The first wheel in a servo's gear train meets the motor at full speed, so it makes most of the noise and carries the least load.

Requirements:
- Mesh with a steel motor pinion: 9 teeth, module 0.2, shift +0.45, 6.0 mm away, up to 17,500 rpm. Reduction 51:9, backlash 0.04 mm.
- Turn with a hardened steel pinion on its own axis: 10 teeth, module 0.25, shift +0.45, 3.2 mm over the tips. Up to 17 mN m passes between them when the motor stalls, and the wheel must run true to it.
- Room: a round well of 10.75 mm; the motor pinion's teeth overlap the wheel's place by 1.1 mm in height.
- Greased, up to 60 °C; stalls last seconds.
- 100,000 pieces a year.

Acetal runs quietly against steel at this speed, and the load is small, but in a hot stall it is too much for acetal: 17 mN m at a pitch radius of 5.1 mm is about 3.3 N. The wheel is injection moulded straight round the steel pinion. Its pocket has the pinion's ten-tooth shape, so the teeth carry the torque and the pinion itself centres the wheel.

It has 51 teeth of module 0.2 with -0.45 shift to match the motor pinion, and the backlash is taken off its teeth. That makes it 10.42 mm across, 0.165 mm clear of the well all round. The thickness is 1.1 mm, the whole height that the motor pinion offers.

The disc is plain, without web or holes, so it fills and shrinks evenly. The tooth roots are fully rounded, because they are the weak place: I estimate about 50 MPa there at stall, with the 3.3 N on the tip of one tooth, 0.36 mm above a root 0.36 mm thick. Acetal yields at about 65 MPa at room temperature but only some 45 MPa at 60 °C, so by this sum the teeth yield in a hot stall. The wheel must be moulded in PEEK instead, which still holds to about 80 MPa at 60 °C, 1.6 times the stress. The shape stays, but the mould has to be cut for PEEK's smaller shrinkage. The PEEK wheel is to be tested at 60 °C, stalled on full voltage, and its noise heard at full speed, before it goes into production.

The part in CadQuery (millimetres):

```python
"""Gear 1 wheel."""

import math
import cadquery as cq

MESH_1 = dict(module=0.2, pinion=9, wheel=51, shift=0.45, tip_cut=0.1, root_cut=0.15, face=1.1, backlash=0.04)
MESH_2 = dict(module=0.25, pinion=10, wheel=41, shift=0.45, tip_cut=0.05, root_cut=0.05, face=0.8, backlash=0.04)
PRESSURE_ANGLE, DEDENDUM, ROOT_ARC_H = 20, 1.25, 0.57  # the last two in modules; the wheels' roots blend into their flanks


def pinion_of(mesh):
    """Module, teeth, profile shift, addendum and dedendum in modules, and what is taken off each tooth's thickness."""
    return mesh["module"], mesh["pinion"], mesh["shift"], 1 - mesh["tip_cut"], DEDENDUM + mesh["root_cut"], 0


def wheel_of(mesh):
    return mesh["module"], mesh["wheel"], -mesh["shift"], 1, DEDENDUM, mesh["backlash"]


def teeth(module, count, shift, addendum, dedendum, backlash):
    """The outline of an involute gear with fully rounded roots; its first tooth stands on +X."""
    alpha = math.radians(PRESSURE_ANGLE)
    pitch_r = module * count / 2
    base_r, tip_r, root_r = pitch_r * math.cos(alpha), pitch_r + module * (shift + addendum), pitch_r + module * (shift - dedendum)
    thickness = module * (math.pi / 2 + 2 * shift * math.tan(alpha)) - backlash

    def half_angle(r):
        pressure = math.acos(min(base_r / r, 1))
        return thickness / 2 / pitch_r + math.tan(alpha) - alpha - math.tan(pressure) + pressure

    def point(r, a):
        return r * math.cos(a), r * math.sin(a)

    start_r = max(base_r, root_r + ROOT_ARC_H * module)
    radii = [start_r + (tip_r - start_r) * share for share in (0, 0.15, 0.4, 0.7, 1)]
    step = 2 * math.pi / count
    foot = half_angle(start_r)
    outline = cq.Workplane("XY").moveTo(*point(start_r, -foot))
    for k in range(count):
        mid = k * step
        rising = [point(r, mid - half_angle(r)) for r in radii]
        falling = [point(r, mid + half_angle(r)) for r in reversed(radii)]
        outline = (
            outline.spline(rising[1:], includeCurrent=True)
            .threePointArc(point(tip_r, mid), falling[0])
            .spline(falling[1:], includeCurrent=True)
            .threePointArc(point(root_r, mid + step / 2), point(start_r, mid + step - foot))
        )
    return outline.close()


def acetal_teeth():
    return teeth(*wheel_of(MESH_1))


# moulded round the teeth of its pinion
wheel = acetal_teeth().extrude(MESH_1["face"]).cut(teeth(*pinion_of(MESH_2)).extrude(MESH_1["face"]))

result = wheel
```
